Please design the guard over the laser scanner of a floor-cleaning robot. Heights are from the floor, radii from the scanner's axis.

The scanner's head spins inside: 69 mm across up to 94 high, tapering to 64 across at 96.5. Its beam leaves between 85 and 92 and should be blocked as little as possible. Below stands the shell's collar, radius 38, top at 85, with three slots 4.4 wide, 120 degrees apart, one dead ahead. Each leads out to a sunk seat at height 75.5, 8.4 wide, ending at radius 50, with a 2.3 mm pilot hole at radius 45. A cover plate hides the seats; its underside is at 80.2 and its hole has radius 40. A trim disc, 66 across and 0.5 thick, lies flush in the guard's top.

If the robot jams under furniture, its tyres push the guard sideways with about 15 N. Everything stays below 110. We need 60,000 a year, for indoor use.

The beam wants thin legs and a jam wants strong ones. I mould cap, legs and feet in one piece of PC-ABS, which is tougher than plain ABS in thin sections.

The cap's rim ends at 92, the beam's upper edge. Three legs, about 3.7 mm wide and 2.1 thick, cross the view and hide roughly 6 degrees each. Sharing 15 N, each takes 5 N over 15 mm. Held at both ends, that is 37 N mm on a section modulus of 2.45 mm³ at the foot, or 15 MPa. The foot's neck, 3.4 mm wide and 1.8 thick, carries the same moment on only 1.84 mm³, so it sees 20 MPa. The legs flare into the cap with 3 mm radii, where a sharp corner would crack. At the foot, a sharp corner between the leg's outer face and the foot's top could raise the 20 MPa two to three times, to 40 to 60 MPa, about where PC-ABS yields. So that corner has a 1 mm radius, which keeps the rise to about 1.5 times at most, or 30 MPa; slot and screw head leave room for it.

Inside, the roof is at 97.4, 0.9 above the head, and the wall leaves 1.3 mm round it. The feet are 1.8 thick, so a screw head 2.4 high ends 0.5 below the cover plate. A recess of 66.2 × 0.5 mm takes the disc. Nothing undercuts the straight pull of the mould.

The model, in OpenSCAD:

```openscad
// Turret guard.

$fn = 180;

WALL = 2.2;
CLEAR = 3.3;
HEIGHT = 100;
TURRET_R = 38;
DISC_D = 66;
SCAN_HIGH = 92;
LEG_ANGLES = [-90, 30, 150];
FOOT_R = 45;
FOOT_Z = 75.5;
FOOT_T = 1.8;

inner = TURRET_R - WALL;
lap = 0.5;  // how far the legs run up into the cap
eps = 0.01;

function xy(c) = [c[0], c[1]];
function unit(v) = v / norm(v);

// The points of an arc of radius r in the corner p between a and b.
function fillet(a, p, b, r, steps = 24) =
    let (
        u = unit(a - p),
        v = unit(b - p),
        half = acos(u * v) / 2,
        centre = p + unit(u + v) * r / sin(half),
        from = p + u * r / tan(half) - centre,
        start = atan2(from[1], from[0]),
        turn = -sign(cross(u, v)) * (180 - 2 * half)
    )
    [for (i = [0:steps]) centre + r * [cos(start + turn * i / steps), sin(start + turn * i / steps)]];

// A closed outline; a corner [x, y, r] is rounded.
module poly(corners) {
    n = len(corners);
    polygon([
        for (i = [0:n - 1])
            let (c = corners[i])
            each len(c) > 2
                ? fillet(xy(corners[(i + n - 1) % n]), xy(c), xy(corners[(i + 1) % n]), c[2])
                : [c]
    ]);
}

module cap() {
    rotate_extrude()
        poly([
            [0, HEIGHT - 2.6],
            [inner - 2.4, HEIGHT - 2.6],
            [inner, 95.6],
            [inner + 0.1, SCAN_HIGH],
            [TURRET_R, SCAN_HIGH],
            [TURRET_R - 0.1, 96.6, 1.5],
            [DISC_D / 2 + 1.4, HEIGHT, 1],
            [DISC_D / 2 + 0.1, HEIGHT],
            [DISC_D / 2 + 0.1, HEIGHT - 0.5],
            [0, HEIGHT - 0.5]
        ]);
}

// each leg runs on into its foot's neck through a 1 mm radius, where a sharp corner could yield
module ring() {
    rotate_extrude()
        poly([
            [inner + 0.3, FOOT_Z],
            [TURRET_R + 1.7, FOOT_Z],
            [TURRET_R + 1.7, FOOT_Z + FOOT_T],
            [TURRET_R + 0.15, FOOT_Z + FOOT_T, 1],
            [TURRET_R, SCAN_HIGH],
            [TURRET_R - lap, SCAN_HIGH + lap],
            [inner + 0.1 + lap, SCAN_HIGH + lap],
            [inner + 0.1, SCAN_HIGH]
        ]);
}

// a slender leg that flares into the cap
module leg() {
    intersection() {
        ring();
        translate([30, 0, 0])
            rotate([90, 0, 90])
                linear_extrude(height = 10)
                    poly([
                        [-1.7, FOOT_Z],
                        [1.7, FOOT_Z],
                        [1.9, SCAN_HIGH - 0.1, 3],
                        [6, SCAN_HIGH],
                        [6, SCAN_HIGH + 2 * lap],
                        [-6, SCAN_HIGH + 2 * lap],
                        [-6, SCAN_HIGH],
                        [-1.9, SCAN_HIGH - 0.1, 3]
                    ]);
    }
}

// its foot under the top plate
module foot() {
    difference() {
        translate([0, 0, FOOT_Z])
            linear_extrude(height = FOOT_T)
                poly([
                    [39.4, -1.7],
                    [41.4, -3.8],
                    [FOOT_R + 4.4, -3.8, 2],
                    [FOOT_R + 4.4, 3.8, 2],
                    [41.4, 3.8],
                    [39.4, 1.7]
                ]);
        translate([FOOT_R, 0, FOOT_Z - eps])
            cylinder(d = CLEAR, h = FOOT_T + 2 * eps);
    }
}

union() {
    cap();
    for (angle = LEG_ANGLES)
        rotate([0, 0, angle]) {
            leg();
            foot();
        }
}
```
